- Carries 100 A from an outdoor cable to the contact leaf at the hinge of a 35 kV fuse.
- Origin: middle of the post head's top face, x towards the fuse's other post. The head is a steel disc 77 mm across and 30 mm thick.
- The bronze leaf lies on this part. A steel floor from x = -22 to +22 mm presses both on the head, with M8 screws at x = -7 and +13 mm.
- The cable joins on the outward side, by M8 lugs or bare under a clamp plate of 47 x 30 x 4 mm with two M8 bolts 26 mm apart. The plate and the nuts are underneath; a 13 mm socket, 18 mm across, must reach the nuts.
- The opened fuse holder hangs over the bolt heads, so they should sit low.
- The cable may pull outward, along x, with 250 N.
- Rain and frost, -40 to +40 °C. Make 3,000 a year.

Copper carries the current and, at this size, the cable's pull as well. I use ETP copper bar stock of 30 x 4 mm, laser-cut, bent once and tinned against corrosion in the bolted joints. Beside a hole (30 - 8.5) x 4 = 86 mm² is left, so 100 A gives 1.2 A/mm².

The flat end covers the whole clamped length, up to x = 22 mm, with two 8.5 mm holes for the screws. At the edge of the head the bar bends down by 15 degrees. This lowers the two cable bolts by about 4 and 11 mm, away from the hanging holder.

The slope gives the pull a lever of 13 mm at the bend: 250 N x 13 mm on a section modulus of 80 mm³ is 41 MPa, which soft copper stands.

The outer bolt hole is only 11 mm from the tip. That moves the inner one outward, and leaves 10 mm between its axis and the head, enough for the socket. The bar's corners are rounded to 3 mm.

The model, in OpenSCAD:

```openscad
// Hinge terminal.

$fn = 96;
eps = 0.01;

M8_HOLE = 8.5;
HEAD_SCREWS = [-7, 13];
BAR_W = 30;
BAR_T = 4;
PAD_PITCH = 26;
CLAMP_R = 3;
PAD_END = 11;  // leaves room for a socket beside the head
FLOOR_HALF = 22;
PAD_DROOP = 15;
PAD_KNEE = [-38.5, BAR_T / 2];
PAD_LENGTH = 54;
PAD_TIP = PAD_KNEE - along(PAD_LENGTH, PAD_DROOP);
BEND_R = BAR_T;  // inside of the bend
BEND_STEPS = 8;

// A point (x, z) of the side view: so far along a direction.
function along(length, angle) = length * [cos(angle), sin(angle)];

function xyz(point, y = 0) = [point.x, y, point.y];

// The side view of the bar, bent along its middle line.
module side_view() {
    middle_r = BEND_R + BAR_T / 2;
    centre = PAD_KNEE + [middle_r * tan(PAD_DROOP / 2), -middle_r];
    half = along(BAR_T / 2, 90 + PAD_DROOP);
    polygon(concat(
        [[FLOOR_HALF, 0], [FLOOR_HALF, BAR_T]],
        [for (i = [0:BEND_STEPS])
            centre + along(BEND_R + BAR_T, 90 + PAD_DROOP * i / BEND_STEPS)],
        [PAD_TIP + half, PAD_TIP - half],
        [for (i = [BEND_STEPS:-1:0])
            centre + along(BEND_R, 90 + PAD_DROOP * i / BEND_STEPS)]
    ));
}

// Cuts the two corners of an end at x = 0, with the bar towards +x.
module round_end() {
    for (side = [0, 1])
        mirror([0, side, 0])
            translate([0, BAR_W / 2 - CLAMP_R, 0])
                linear_extrude(BAR_T + 2 * eps, center = true)
                    difference() {
                        translate([-eps, 0])
                            square(CLAMP_R + eps);
                        translate([CLAMP_R, 0])
                            circle(CLAMP_R);
                    }
}

// A conductor, bent along its middle line, with its four corners rounded.
module bent_strip() {
    difference() {
        rotate([90, 0, 0])
            linear_extrude(BAR_W, center = true)
                side_view();
        translate([FLOOR_HALF, 0, BAR_T / 2])
            rotate([0, 0, 180])
                round_end();
        translate(xyz(PAD_TIP))
            rotate([0, -PAD_DROOP, 0])
                round_end();
    }
}

module bolt_hole() {
    cylinder(h = BAR_T + 2 * eps, d = M8_HOLE, center = true);
}

difference() {
    bent_strip();
    for (x = HEAD_SCREWS)
        translate([x, 0, BAR_T / 2])
            bolt_hole();
    translate(xyz(PAD_TIP))
        rotate([0, -PAD_DROOP, 0])
            for (x = [PAD_END, PAD_END + PAD_PITCH])
                translate([x, 0, 0])
                    bolt_hole();
}
```
